Between a video unit and the deck it is strapped to there is a 2 mm gap. This part fills it, keeps the straps taut and stops the unit from sliding.

- Sizes in mm on the deck's centreline, nose toward −y.
- The unit's flat underside is 36.8 wide from y = −28.3 to 12.1.
- The deck is solid to at least 12 each side of the centreline, from y = −29 to 12 with R2 front corners, except for two air windows 14 x 12 with R2 corners at y = −17 and −1. These must stay open, as the unit gives off 9 W.
- Two straps at y = −18.5 and 9.4 pull the unit down.
- A knock pushes the unit sideways with 19 N.
- Motor vibration throughout. 1,500 a year.

A hard spacer would let the straps go slack as soon as they stretched, so I use foam. It is 3 mm thick and squeezed by a third into the 2 mm gap, which leaves it pushing back against the straps. Adhesive on both faces holds the unit sideways.

The outline is 22 × 37 mm, centred at y = −9 mm, and stays inside both the deck and the unit's flat underside. Two openings match the deck's windows exactly, so no foam hangs into the air path. What remains is a frame at least 4 mm wide everywhere, enough to handle and peel without tearing.

The glued area is about 480 mm², so 19 N gives 0.04 MPa in shear, a light load for foam tape. A simple steel-rule die cuts outline and openings in one stroke, and all corners are R2, which such a die bends easily.

The model, in OpenSCAD:

```openscad
// Unit pad.

$fn = 96;

vent_w = 14;
vent_l = 12;
vent_r = 2;
vent_ys = [-17, -1];

pad_w = 22;
pad_l = 37;
pad_r = 2;
pad_y = -9;

pad_t = 3;

module rounded_rect(w, l, r) {
    offset(r = r)
        square([w - 2 * r, l - 2 * r], center = true);
}

linear_extrude(height = pad_t)
    difference() {
        translate([0, pad_y])
            rounded_rect(pad_w, pad_l, pad_r);
        for (y = vent_ys)
            translate([0, y])
                rounded_rect(vent_w, vent_l, vent_r);
    }
```
